Beside each door jamb of a bus stands an upright shaft that keeps a sliding leaf from swinging at its foot. It turns in two blind plain bearings with a bore for 25 mm, whose closed ends are 1,850 mm apart. Two arms with 25.3 mm holes are fixed to it, 1,759 mm apart, and run in tracks on the leaf. It couples them: when someone pushes the leaf's foot with 300 N, up to 162 mm from the shaft's axis, the upper arm holds the lower one back. The foot may give 10 mm at most. Rain blows in whenever the doors are open, and riders can touch it. 80 a year.

The shaft works as a long torsion spring between the two arms, so stiffness matters more than strength. The push makes 300 × 162 = 48.6 N m.

I choose stainless 304 tube, 25 mm outside with a 3 mm wall. Over 1,759 mm it twists 2.5°, which is 7 mm at the leaf, and the shear stress is only 24 MPa. A solid bar would be half as stiff again but weigh 7 kg instead of 3. The steel needs no coating, so nothing wears off in the bearings or under hands, and the arms can be welded straight on.

The tube is sawn to 1,848 mm. That leaves 2 mm of end play between the closed ends of the bearings, so heat and welding cannot make it bind. It needs no turned seats, because the tube's own outside runs in the bearings.

CAD program (OpenSCAD, mm):

```openscad
// Guide post.

$fn = 96;
eps = 0.01;

HALF_WIDTH = 1062;
WAIST = 1130;
SIDE_R = 12000;

PLUG = 90;
STILE = [35, 40, 2.5];  // the frame's section
LEAF_FACE = 2;          // its face lies this far under the body's line when shut
LEAF_BACK = LEAF_FACE + STILE[0];
TRACK = [28, 25, 3];
TRACK_Z = [404, 2170];
TRACK_DEPTH = LEAF_BACK + TRACK[0] / 2 + 0.05;

function side_lean(z) = asin((z - WAIST) / SIDE_R);

// A place at height z, a depth under the skin.
function along_side(z, depth) =
    let (lean = side_lean(z))
    [0, -(HALF_WIDTH - SIDE_R + (SIDE_R - depth) * cos(lean)), z - depth * sin(lean)];

// The balls sit 3 below the track's centre, leaning with the skin.
BALLS = [for (z = TRACK_Z)
    along_side(z, TRACK_DEPTH) + [0, -PLUG, 0] - 3 * [0, sin(side_lean(z)), cos(side_lean(z))]];
POST_D = 25;
POST_SPAN = norm(BALLS[1] - BALLS[0]);
POST_FEET = [-55, POST_SPAN + 42];

module pipe(d, wall, length) {
    difference() {
        cylinder(d = d, h = length);
        translate([0, 0, -eps])
            cylinder(d = d - 2 * wall, h = length + 2 * eps);
    }
}

module guide_post() {
    pipe(POST_D, 3, POST_FEET[1] - POST_FEET[0] - 8);
}

guide_post();
```
